- Blows a label against a suction pad as the label leaves a printer's peel edge.
- Sits in a 6.1 mm hole through a 10 mm chassis plate and stands out in front of it. An M3 set screw in the plate's edge reaches the hole.
- The labels' centre line is 95 mm in front of the plate. Labels are up to 148 mm wide, and narrower ones keep the same centre.
- Seen along the hole's axis, the pad's face is 16 mm to the right, with its top edge 8 mm below the axis. The peel edge lies 12 to 15 mm to the right, and its tip is 5 mm below the axis.
- Air at up to 6 bar arrives behind the plate by a line of 6 mm outside diameter.
- Clean, dry air; 150 a year.

Since the hole sets the outside at 6 mm, I use stock 304 tube with a 1 mm wall. At 6 bar the wall sees 0.6 x 2/1 = 1.2 MPa, so strength isn't an issue. It is sawn to 205 mm: 175 mm in front of the plate, and 20 mm behind it for the air line. The line is as thick as the tube, so the two need a push-in union, which takes in up to about 17 mm of each; with 12 mm behind the plate the tube would be 5 mm short. The union must be of a kind that its maker allows on steel tube, and at most 11 mm across, because the sheet of the drive's guard runs 6 mm above the tube's axis there.

Five 1 mm jets stand 24 mm apart about the labels' centre line. A label 60 mm wide still gets three of them. Together they open 3.9 mm² against a bore of 12.6 mm², so the pressure stays fairly even along the tube.

The jets point 45 degrees down to the right. Their line passes at least 7 mm below the peel edge's tip and meets the label 8 mm below the pad's top edge.

The front end is opened to 4.1 mm for 9 mm, to take a glued 4 mm plug. Jets and seat are drilled in a jig, and the tube is passivated.

The part in CadQuery (millimetres):

```python
"""Air tube. Its jets blow the label against the pad.

The origin is on the hole's axis, in the plate's front face, and z runs to the rear. Seen from the front, x points right and y down.
WEB_Y is the place of the labels' centre line along z.
"""

import cadquery as cq

WEB_Y = -95

front = cq.Workplane("XY", origin=(0, 0, WEB_Y - 80))
tube = front.circle(6 / 2).circle(4 / 2).extrude(30 - (WEB_Y - 80))  # 20 mm stand behind the plate, for the air line's union
seat = front.circle(4.1 / 2).extrude(9)
jets = (
    cq.Workplane(cq.Plane(origin=(0, 0, WEB_Y), xDir=(0, 0, 1), normal=(1, 1, 0)))
    .rarray(24, 1, 5, 1)
    .circle(1 / 2)
    .extrude(4)
)

result = tube.cut(seat).cut(jets)
```
